- Carries the rotor of a 15 kW motor and drives a belt pulley. Stations in mm from the flange face, rearward positive.
- Pulley: 42 k6, from -110 to 0, M16 centre thread. Belt pull 3,000 N at -55; torque 200 Nm; up to 7,500 rpm.
- Seal lip on 50 dia near 10.
- Bearings, k5 seats: 50 bore, 19 to 46, and 40 bore, 366 to 384. Each is held by a circlip on its outer side.
- Rotor pack: bore 63, 84 to 324, fitted from the rear.
- Balancing rings: bore 60, 57 to 78 and 330 to 351.
- Encoder wheel: bore 30, 404 to 420, clamped by an M10 screw and washer.
- The rotor is finished between the shaft's ends.
- Yearly need: 1,000.

Everything is threaded on from one end or the other, so the diameters fall both ways from a 70 mm collar at 78 to 84. The collar stops the rotor pack on one side and the front balancing ring on the other. Pack and rings sit on seats 0.08 over their bores, and the shrink carries the torque without a key. The pulley's end has no keyway either, and a k6 fit alone can't be trusted with 200 Nm, so the pulley needs a keyless clamping bush rated for that torque.

Bending is greatest at the 42 mm end's shoulder: 3,000 x 55 / 7,270 = 23 MPa. Peak torque adds 14 MPa of shear. C45 takes that easily, and it can be hardened under the seal's lip.

The piece is turned from both ends and ground between 60° centres, which later serve for turning the rotor's outside. Both centres are tapped, M16 and M10. The tail stops at 419, 1 mm short of the encoder wheel's face, so that the washer clamps the wheel and not the shaft.

The model, in FreeCAD:

```python
"""Shaft."""

import math
import FreeCAD as App
import Part
from FreeCAD import Vector

LEAD_IN = 0.5
SHRINK_FIT = 0.08
BEARING_FIT = 0.01  # over the nominal size: k5 at the bearings, k6 at the pulley
WHEEL_PLAY = 0.01  # keeps the encoder wheel's runout within 0.01
PITCH = {2.5: 0.45, 3: 0.5, 4: 0.7, 5: 0.8, 6: 1, 8: 1.25, 10: 1.5, 16: 2}
STACK_Y = 84
ROTOR_BORE = 63
BALANCE_L = 21
BALANCE_BORE = 60
FRONT_BEARING, FRONT_BEARING_Y = (50, 110, 27, 19, 8), 19  # 6310
REAR_BEARING, REAR_BEARING_Y = (40, 80, 18, 12, 9), 366  # 6208
FRONT_CLIP, REAR_CLIP = (47, 2, 2.15, 57), (37.5, 1.75, 1.85, 46)  # DIN 471: groove, thickness, groove width, outside
INNER_CAP_Y = FRONT_BEARING_Y + FRONT_BEARING[2]
SHAFT_END_D, SHAFT_END_L, SHAFT_CHAMFER = 42, 110, 1
CENTRE_THREAD, CENTRE_DEPTH, CENTRE_MOUTH = 16, 36, 23
COLLAR_D, COLLAR_Y, REAR_RING_Y, REAR_SHOULDER_D, TAIL_D, TAIL_Y = 70, 78, 330, 48, 38, 390
WHEEL_BORE, WHEEL_Y, SHAFT_TAIL_Y, TAIL_THREAD, TAIL_DEPTH, TAIL_MOUTH = 30, 404, 419, 10, 24, 14
SHAFT_STEPS = [  # diameter, and the station where it ends
    (SHAFT_END_D + BEARING_FIT, 0),
    (FRONT_BEARING[0] + BEARING_FIT, INNER_CAP_Y),
    (BALANCE_BORE + SHRINK_FIT, COLLAR_Y),
    (COLLAR_D, STACK_Y),
    (ROTOR_BORE + SHRINK_FIT, REAR_RING_Y),
    (BALANCE_BORE + SHRINK_FIT, REAR_RING_Y + BALANCE_L),
    (REAR_SHOULDER_D, REAR_BEARING_Y),
    (REAR_BEARING[0] + BEARING_FIT, TAIL_Y),
    (TAIL_D, WHEEL_Y),
    (WHEEL_BORE - WHEEL_PLAY, SHAFT_TAIL_Y),
]
SHAFT_GROOVES = [(FRONT_CLIP[0], FRONT_BEARING_Y - FRONT_CLIP[2], FRONT_CLIP[2]), (REAR_CLIP[0], REAR_BEARING_Y + REAR_BEARING[2], REAR_CLIP[2])]
ORIGIN, AXIS = Vector(0, 0, 0), Vector(0, 0, 1)


def half_section(points):
    """The (radius, z) outline of a turned piece."""
    corners = [Vector(r, 0, z) for r, z in points]
    return Part.Face(Part.makePolygon(corners + corners[:1]))


def tapped(size, depth):
    """A blind thread from z = 0 down: the thread, and the tap drill two pitches deeper with its point."""
    core, end = (size - PITCH[size]) / 2, depth + 2 * PITCH[size]
    section = half_section([(0, 0), (size / 2, 0), (size / 2, -depth), (core, -depth), (core, -end), (0, -end - core * math.tan(math.radians(20)))])
    return section.revolve(ORIGIN, AXIS, 360)


def shaft_outline():
    """The stepped outside, with a lead-in on every step."""
    points, start = [], -SHAFT_END_L
    for k, (d, end) in enumerate(SHAFT_STEPS):
        r, edge = d / 2, SHAFT_CHAMFER if k < 2 else LEAD_IN
        points += [(r - edge, start), (r, start + edge)] if end <= STACK_Y else [(r, start)]
        points += [(r, end - edge), (r - edge, end)] if end >= STACK_Y else [(r, end)]
        start = end
    return points


shaft = half_section([(0, -SHAFT_END_L), *shaft_outline(), (0, SHAFT_TAIL_Y)]).revolve(ORIGIN, AXIS, 360)
for d, start, width in SHAFT_GROOVES:
    groove = half_section([(d / 2, start), (d, start), (d, start + width), (d / 2, start + width)])
    shaft = shaft.cut(groove.revolve(ORIGIN, AXIS, 360))

# Tapped centres with 60 degree seats
front_end = App.Placement(Vector(0, 0, -SHAFT_END_L), App.Rotation(Vector(1, 0, 0), 180))
tail_end = App.Placement(Vector(0, 0, SHAFT_TAIL_Y), App.Rotation())
for end, size, depth, mouth in ((front_end, CENTRE_THREAD, CENTRE_DEPTH, CENTRE_MOUTH), (tail_end, TAIL_THREAD, TAIL_DEPTH, TAIL_MOUTH)):
    seat_depth = mouth / 2 / math.tan(math.radians(30))
    seat = Part.makeCone(0, mouth / 2, seat_depth, Vector(0, 0, -seat_depth))
    for tool in (tapped(size, depth), seat):
        shaft = shaft.cut(tool.transformed(end.toMatrix()))

result = shaft
Part.show(result)
```
